A robot's welding torch is a live brass tube, Ø20, held in an earthed metal clamp. We need the part between them, which keeps 350 A of weld current out of the arm.

Distances run along the torch from the wrist centre. The brass starts at 30 mm, where the cable's boot closes it, and live metal of that diameter ends at 276 mm. From there an insulated neck of the same Ø20 goes on. The clamp has a Ø32 bore and grips from 232 to 286 mm. A 6 mm steel pin in the clamp stands 2.5 mm into its bore at 259 mm, and sets the torch's turn and depth.

The sleeve sits near the arc, is squeezed by four M5 screws and sees 100 N sideways. Make 400 a year.

The part must insulate, stand heat and resist steady squeezing, which a soft plastic would creep away from. Phenolic laminate tube does all three, and it comes as tube, so it is only sawn and drilled.

It is 32 mm outside and 20.1 mm inside, which leaves room for a film of glue on the brass. It runs from 30 to 290 mm. That covers all the Ø20 live metal and laps 14 mm onto the insulated neck, so no bare edge faces the clamp.

The one feature is a blind 6 mm hole at 259 mm for the pin, 3 mm deep to its shoulder. The wall is 5.95 mm, so the pin's end stays 3.5 mm from the brass, and even the drill's point leaves 1.9 mm. The sleeve is glued on in a jig that sets the hole against the wire's tip, so a spare torch welds in the same place.

The model, in CadQuery:

```python
"""Torch sleeve."""

import cadquery as cq

DOWEL = 6
CLAMP_Z = 232
CLAMP_END = 286
SLEEVE_D = 32
TORCH_D = 20
SLEEVE_Z = (30, 290)
SLEEVE_BORE = TORCH_D + 0.1
# sets the torch's turn and depth in its clamp
TORCH_PIN = cq.Plane(
    origin=(-SLEEVE_D / 2, 0, (CLAMP_Z + CLAMP_END) / 2), xDir=(0, 0, 1), normal=(0, 1, 0)
)  # local y runs into the sleeve
PIN_IN_SLEEVE = 2.5


def drill(place, d, depth, above=0):
    """A blind hole along the place's y; it ends in the drill's point."""
    return (
        cq.Workplane(place)
        .polyline([(0, -above), (d / 2, -above), (d / 2, depth), (0, depth + 0.18 * d)])
        .close()
        .revolve(360, (0, 0), (0, 1))
    )


# insulates the torch from the arm; it is glued on in a jig that sets the wire's tip from the pin hole
sleeve = (
    cq.Workplane("XY", origin=(0, 0, SLEEVE_Z[0]))
    .circle(SLEEVE_D / 2)
    .circle(SLEEVE_BORE / 2)
    .extrude(SLEEVE_Z[1] - SLEEVE_Z[0])
    .cut(drill(TORCH_PIN, DOWEL, PIN_IN_SLEEVE + 0.5, 1))
)

result = sleeve
```
